We need 1,500 lids a year for a tube heater; a pad inside is wound down on the caps. Heights in mm are from the lid's rim, distances forward from the hinge axis (height 4).

- Two hinge leaves, 33 either side of centre: seats at height 8.15, screws at 10, ±4.5 from each leaf's middle. The fixed leaves are 34 wide.
- Clamp nut, 16 diameter, at 63: its 22 flange pushes up at height 21.5. A 61 handwheel turns above 24.5, its boss above 27.5.
- Pad plate with insulation: rises to 21. Slots 6.8 wide, 73.5 either side, must keep it from turning between heights 9 and 18.
- Latch pin 3 x 24, with a 16 wide tongue on its middle: at 113.8, height 19. Its bracket seats at 17.5, screws at 112.3, ±15.5.
- Release button, 8.4: height 11.5, through the front. Its clip, 12 across, bears on the inside at 118.1.
- Press-in plunger 5 x 13: at 50, 74.5 left as seen from the front; its collar seats at height 0.85.

The deck is 176 wide and reaches 126 forward. Clamping lifts the nut with 190 N; latch takes 102, hinges 88.

The lid is a beam: the nut pushes up in the middle, latch and hinges hold the ends. It is moulded in PC-ABS V0 with 2.5 mm walls, which carry every seat in one piece.

The wheel sits in a dish, so it stands less high. The dish floor's underside is at 21.5 mm, 0.5 mm over the insulation. A flat floor would be soft just where 190 N arrives, so a cone rises round the hub, from 54 to 22 mm across. I expect the lid to give about 3 mm at full load; to be tested.

A web across the full width ties the hinge bosses to the side walls. Two 6.2 mm posts run in the plate's slots and end 1.5 mm below its lowest position, so it cannot slip off them.

Slotted ribs locate the latch pin, and the bracket closes them from below.

All this leaves the mould straight down. Only the button's hole needs a side action.

The part in FreeCAD (millimetres):

```python
"""Lid. z is the height above its rim, x runs forward from a point 86 mm in front of the hinge axis, y to the right as seen from the front.
Only DECK, RIM_Z and HINGE.z count from the table that the heater stands on."""

import math

import FreeCAD as App
import Part
from FreeCAD import Vector

WALL = 2.5
DECK = 79.5
BOSS, PILOT = 6.2, 2.3  # for 2.9 mm screws
BLOCK_X = -23
LID = dict(front=36.5, front_r=480, rear=-84, rear_r=4000, half=84, widest=8, side_r=380, corners=(11, 7))
LID_SIDE, CROWN, CROWN_X, CROWN_R = [(0, 0), (15, 1.5), (30, 4.6)], 28, 0, 1400
RIM_Z = DECK + 0.5
DISH_R = 31.2
DISH_Z = 24
LEAF, PIN_D, HINGE_Y = 2, 4, (-33, 33)
DECK_LEAF, LID_LEAF = (34, (7.5, 12.5), PIN_D / 2, 17.5), (16, (10, 4.5), PIN_D / 2 + 0.15, 14)  # width, screws at, knuckle's inside radius, length
HINGE = Vector(-86, 0, RIM_Z + LEAF + PIN_D / 2)
LEAF_SEAT = HINGE.z - RIM_Z + LID_LEAF[2] + LEAF
PLUNGER = (5, 13)
PLUNGER_AT = Vector(-36, -74.5, 0.85)
PAD, PAD_Z, PLATE_T, STROKE, GUIDE_Y = (80, 135, 6), 9, 3, 6, 73.5
PLATE_Z = PAD_Z + PAD[2]
GUIDES = [(BLOCK_X, s * GUIDE_Y, PLATE_Z - STROKE - 1.5) for s in (-1, 1)]  # posts that keep the plate from turning
NUT_Z, NUT_D, NUT_L, FLANGE, KNURL = PLATE_Z + PLATE_T + 1.5, 16, 14, (22, 2), 6
HUB_TOP, END_FLOAT, CONE_R = NUT_Z + NUT_L - KNURL, 0.15, 27  # a cone under the wheel stiffens the lid round its hub
PIVOT = Vector(27.8, 0, 19)
PIVOT_PIN = (3, 24)
TONGUE_W = 16
BRACKET_HOLES = [(26.3, -15.5), (26.3, 15.5)]
BRACKET_Z = PIVOT.z - PIVOT_PIN[0] / 2
BUTTON_HOLE = 8.7
BUTTON_Z = 11.5
CLIP = (6, 12, 0.7)
CLIP_SEAT = 32.1


def tan(a):
    return math.tan(math.radians(a))


def plan(z, inset, front, front_r, rear, rear_r, half, widest, side_r, corners):
    """The outline of a shell at height z, set in by inset."""
    side, points = Vector(widest, half - side_r, 0), []
    for middle, radius, corner, way in ((front - front_r, front_r, corners[0], 1), (rear + rear_r, rear_r, corners[1], -1)):
        end = Vector(middle, 0, 0)
        a, b, c = side_r - inset - corner, radius - inset - corner, (end - side).Length
        angle = -way * math.degrees(math.acos((a * a + c * c - b * b) / (2 * a * c)))
        out = App.Rotation(Vector(0, 0, 1), angle).multVec((end - side).normalize())
        centre = side + out * a
        along = (centre - end).normalize()
        points += [end + Vector(way * (radius - inset), 0, 0), *(centre + v * corner for v in (along, (along + out).normalize(), out))][::way]
    points = points[:4] + [side + Vector(0, side_r - inset, 0)] + points[4:]
    ring = [Vector(p.x, p.y, z) for p in points] + [Vector(p.x, -p.y, z) for p in points[-2::-1]]
    arcs = [Part.Arc(*ring[k:k + 3]).toShape() for k in range(1, 14, 2)]
    nose = Part.Arc(ring[15], ring[0], ring[1]).toShape()
    return Part.Wire(arcs + [nose])


def post(at, d, height, draft=0.6):
    """A drafted round, d across where it starts; it rises, or hangs if height is negative."""
    way = Vector(0, 0, 1 if height > 0 else -1)
    return Part.makeCone(d / 2, d / 2 + abs(height) * tan(draft), abs(height), Vector(*at), way)


def pilot(at, depth):
    """A cored hole for a tapping screw."""
    return post(at, PILOT + 0.1, depth, -0.55)


def box(at, x, y, z):
    """A box centred on at."""
    return Part.makeBox(x, y, z, Vector(*at) - Vector(x / 2, y / 2, z / 2))


def rounded(x, y, z, corner):
    """A rectangle with round corners at height z."""
    arcs = []
    for k, (sx, sy) in enumerate(((1, 1), (-1, 1), (-1, -1), (1, -1))):
        centre = Vector(sx * (x / 2 - corner), sy * (y / 2 - corner), z)
        arcs.append(Part.makeCircle(corner, centre, Vector(0, 0, 1), 90 * k, 90 * k + 90))
    edges = []
    for arc, following in zip(arcs, arcs[1:] + arcs[:1]):
        edges += [arc, Part.makeLine(arc.Vertexes[-1].Point, following.Vertexes[0].Point)]
    return Part.Wire(edges)


def slab(at, x, y, z, corner, taper):
    """A tapered plate that starts at at, with round corners."""
    grow = -abs(z) * tan(taper)
    ends = [rounded(x, y, 0, corner), rounded(x + 2 * grow, y + 2 * grow, z, corner + grow)]
    return Part.makeLoft(ends, True, True).translated(Vector(*at))


def hinge_screws(leaf):
    return [(HINGE.x + leaf[1][0], y + s * leaf[1][1]) for y in HINGE_Y for s in (-1, 1)]


def lid_form(wall):
    """The lid's outside, or what lies wall inside it."""
    shell = {**LID, "corners": [r - wall for r in LID["corners"]]}
    form = Part.makeLoft([plan(z, inset + wall, **shell) for z, inset in LID_SIDE], True, False, False, 8)
    form = form.common(Part.makeSphere(CROWN_R - wall, Vector(CROWN_X, 0, CROWN - CROWN_R), Vector(0, -1, 0)))
    crown = [f for f in form.Faces if isinstance(f.Surface, Part.Sphere)][0]
    form = form.makeFillet(7 - wall, crown.Edges)
    floor = Vector(BLOCK_X, 0, DISH_Z - wall)
    form = form.cut(post(floor, 2 * DISH_R + wall, 9, 40))
    dish = [f for f in form.Faces if isinstance(f.Surface, Part.Cone)][0]
    form = form.makeFillet(7 - wall, [max(dish.Edges, key=lambda e: e.Length)])
    hub = Part.makeCone(CONE_R, FLANGE[0] / 2 - wall / 5, HUB_TOP - END_FLOAT - DISH_Z, floor)
    return form.fuse(hub).removeSplitter()


leaf_bosses = [(*at, LEAF_SEAT) for at in hinge_screws(LID_LEAF)]
bosses = GUIDES + leaf_bosses + [(*at, BRACKET_Z) for at in BRACKET_HOLES]

room = lid_form(WALL)
room = room.cut([post(at, BOSS, 22) for at in bosses])
room = room.cut([slab((x - 5, y, z + 25), 6, 2.8, -24.5, 0.5, 0.5) for x, y, z in leaf_bosses])
# web that ties the hinge bosses to the side walls
room = room.cut(slab((leaf_bosses[0][0] + 1.5, 0, LEAF_SEAT + 4), 1.5, 2 * LID["half"], 16, 0.5, -0.55))
# seats of the tongue's pin
room = room.cut([slab((PIVOT.x + 1.2, s * (TONGUE_W / 2 + 1.3), BRACKET_Z), 9, 1.8, 10, 0.5, -0.55) for s in (-1, 1)])
room = room.cut(slab((CLIP_SEAT + 2.1, 0, BUTTON_Z - CLIP[1] / 2), 4, CLIP[1], 14, 0.5, -0.5))
room = room.cut(post(PLUNGER_AT, PLUNGER[0] + 3.2, 25))
room = room.cut(slab(PLUNGER_AT + Vector(0, -5, 0.5), 5, 6, 24, 0.5, -0.55))
room = room.cut(post((BLOCK_X, 0, NUT_Z + FLANGE[1]), FLANGE[0], 6, 1))
room = room.removeSplitter()

lid = lid_form(0).cut(room)
lid = lid.cut(post((BLOCK_X, 0, HUB_TOP), NUT_D + 0.2, -12))
for x, y, z in bosses:
    lid = lid.cut(pilot((x, y, z), CROWN - ((x - CROWN_X) ** 2 + y**2) / (2 * CROWN_R) - 1.65 - z))
lid = lid.cut(box(PIVOT, PIVOT_PIN[0] + 0.1, PIVOT_PIN[1] + 0.6, PIVOT_PIN[0]))
lid = lid.cut(Part.makeCylinder(PLUNGER[0] / 2 - 0.04, PLUNGER[1] + 0.5, PLUNGER_AT))
lid = lid.cut(post(PLUNGER_AT, PLUNGER[0] - 0.8, 21, -1))
for y in HINGE_Y:
    lid = lid.cut(box((LID["rear"], y, 0), 8, DECK_LEAF[0] + 1.5, 2 * LEAF_SEAT))
button = Part.makeCylinder(BUTTON_HOLE / 2, 10, Vector(LID["front"] - 5, 0, BUTTON_Z), Vector(1, 0, 0))
lid = lid.cut(button.rotated(Vector(LID["front"], 0, BUTTON_Z), Vector(1, 0, 0), 220))  # turns the seam off the middle

result = lid.removeSplitter()
Part.show(result)
```
